A robot's encoders keep their position on battery power, and we must get at the batteries while the arm stays bolted to its plinth. Each side of the base has an access opening, 60 mm wide and 66 mm high, in a flat face 78 mm wide. Round the opening's centre are four M3 threads at 56 × 82 mm. A 1.5 mm foam seal lies in a recess of 68 × 75 mm, 1 mm deep.

One lid brings out a holder with four AA cells, 57 × 62 × 15 mm and 78 g; the other brings out a circuit board of 44 × 60 mm. Both have M3 screw holes at 36 × 45 mm and need 5 mm of air between them and the lid. No screw head for them should show outside. Make the lids identical: 800 a year. They are wiped wet.

One flat lid serves both sides if the holder and the board share the same fixing, and they do. I cut it by laser from 2 mm 5052 aluminium, 70 × 96 mm with 8 mm corners.

Four 3.4 mm holes at 56 × 82 mm take the lid's own screws. They lie outside the seal's recess, so the sheet is pulled flat onto the casting and the foam is squeezed from 1.5 to 1 mm.

The contents hang on four blind standoffs, pressed into 4.2 mm holes at 36 × 45 mm. They are 8 mm long, of which 6 mm stand behind the sheet. They are closed at the outer end, so no screw shows and no water gets through. The holes are reamed in a jig because a self-clinching standoff needs a close hole, and this alloy is soft enough to flow round it. Paint goes on last.

The part in CadQuery (millimetres):

```python
"""Hatch."""

import cadquery as cq

CLEAR = {2: 2.4, 2.5: 2.9, 3: 3.4, 4: 4.5, 5: 5.5, 6: 6.6, 10: 11}
HATCH = (70, 96, 2)
HATCH_SCREWS = (56, 82)
HATCH_POSTS = (36, 45)
STANDOFF = (4.2, 8, 4.5)

result = (
    cq.Workplane("XY")
    .box(*HATCH, centered=(True, True, False))
    .edges("|Z")
    .fillet(8)
    .faces(">Z")
    .workplane(origin=(0, 0, HATCH[2]))
    .rarray(*HATCH_SCREWS, 2, 2)
    .hole(CLEAR[3])
    .faces(">Z")
    .workplane(origin=(0, 0, HATCH[2]))
    .rarray(*HATCH_POSTS, 2, 2)
    .hole(STANDOFF[0])
)
```
